A robot's shoulder gearbox has a rear shaft that turns with the arm. One small piece must link it to a potentiometer and work two limit switches. Distances are from the gearbox's back, along the shaft.

- Gearbox shaft: 10 mm, to 12 out, with a flat 4 from its axis.
- Potentiometer shaft: 6 mm, in line, from 16 outward, with a flat 1.5 from its axis. Its fixed bush begins at 29.
- The switches lie between 19.6 and 26. Their free rollers, 4.8 mm across, reach in to radius 15.6, switch at 17.6 and bottom at 18.4.
- In the middle of the arm's range of 80 degrees both shafts' flats face one way, and the rollers stand 55.5 degrees to each side of the opposite way.
- At each end of the arm's range a roller stands 15.5 degrees from the piece's middle line, and must trip within 3 degrees more. The arm can overrun by 6.
- A ring of 39 mm bore passes over the piece at assembly.
- The torque is negligible, but there must be no slack. 20 a year.

Two stepped bores and a lobe in one body would take several set-ups to machine. Printed in PA12 they cost nothing extra, and the load is tiny.

The body is 20 mm across and 25 long, from 1 to 26 mm off the gearbox. One end has a 10.2 mm flatted bore, the other a 6.2 mm one. A set screw in a brass M3 insert presses on each flat and takes out the slack.

The lobe lies opposite the flats and is 6.4 mm thick, as wide as the switches. Its top, at radius 18, lies midway between switching and bottoming, and still passes the 39 mm ring. It stays at that radius for 9 degrees to each side, then falls to 15 at 22 degrees, which clears a free roller. At the end of the range the roller is on the ramp. It then climbs over the ramp's upper edge and trips with its centre 13 degrees from the middle, at most 2.5 degrees past the range; after the full overrun it stands 9.5 degrees from the middle, just short of the top, and is not crushed.

CAD program (FreeCAD, mm):

```python
"""Limit cam. Joins the gearbox's rear shaft to the potentiometer's, with a set screw on each flat; the origin is on the gearbox's back, and distances out from it run along -z."""

import math
import FreeCAD as App
import Part
from FreeCAD import Vector

INSERT_L = {3: 4, 4: 6}
STUB_D = 10
STUB_FLAT = 4
STUB_L = 12
CAM_D, CAM_L, LOBE_R, LOBE_RISE, LOBE_DWELL, LOBE_FOOT = 20, 25, 18, 3, 9, 22  # the last two in degrees to each side
CAM_SCREW_Z = (-6.5, -21)
POT_FLAT = 1.5
SWITCH_T = 6.4


def sin(angle):
    return math.sin(math.radians(angle))


def cos(angle):
    return math.cos(math.radians(angle))


def polar(r, angle):
    return r * cos(angle), r * sin(angle)


def cam_screws():
    return [Vector(CAM_D / 2, 0, z) for z in CAM_SCREW_Z]


def rod(d, z0, z1):
    return Part.makeCylinder(d / 2, z1 - z0, Vector(0, 0, z0))


def holes(d, places, depth, out=1):
    """Holes that run along -x from each place, from a little outside it."""
    return [Part.makeCylinder(d / 2, depth + out, place + Vector(out, 0, 0), Vector(-1, 0, 0)) for place in places]


def insert_holes(thread, places, more=3):
    return holes(thread + 1, places, INSERT_L[thread] + more)


def flatted_bore(d, flat, z0, z1):
    beyond_flat = Part.makeBox(d, 2 * d, z1 - z0, Vector(flat, -d, z0))
    return rod(d, z0, z1).cut(beyond_flat)


top = -1
cam = rod(CAM_D, top - CAM_L, top)

# the lobe: a dwell between two ramps
half = [polar(LOBE_R, 180 + LOBE_DWELL), polar(LOBE_R - LOBE_RISE, 180 + LOBE_FOOT), (0, -CAM_D / 4)]
points = [Vector(x, y, top - CAM_L) for x, y in half + [(x, -y) for x, y in half[::-1]]]
dwell = Part.Arc(points[-1], Vector(-LOBE_R, 0, top - CAM_L), points[0]).toShape()
outline = Part.Wire(Part.makePolygon(points).Edges + [dwell])
lobe = Part.Face(outline).extrude(Vector(0, 0, SWITCH_T))
cam = cam.fuse(lobe).removeSplitter()

cam = cam.cut(flatted_bore(STUB_D + 0.2, STUB_FLAT + 0.1, -STUB_L, top))
cam = cam.cut(flatted_bore(6.2, POT_FLAT + 0.1, top - CAM_L, -STUB_L))
for hole in insert_holes(3, cam_screws(), 5):
    cam = cam.cut(hole)

result = cam.removeSplitter()
Part.show(result)
```
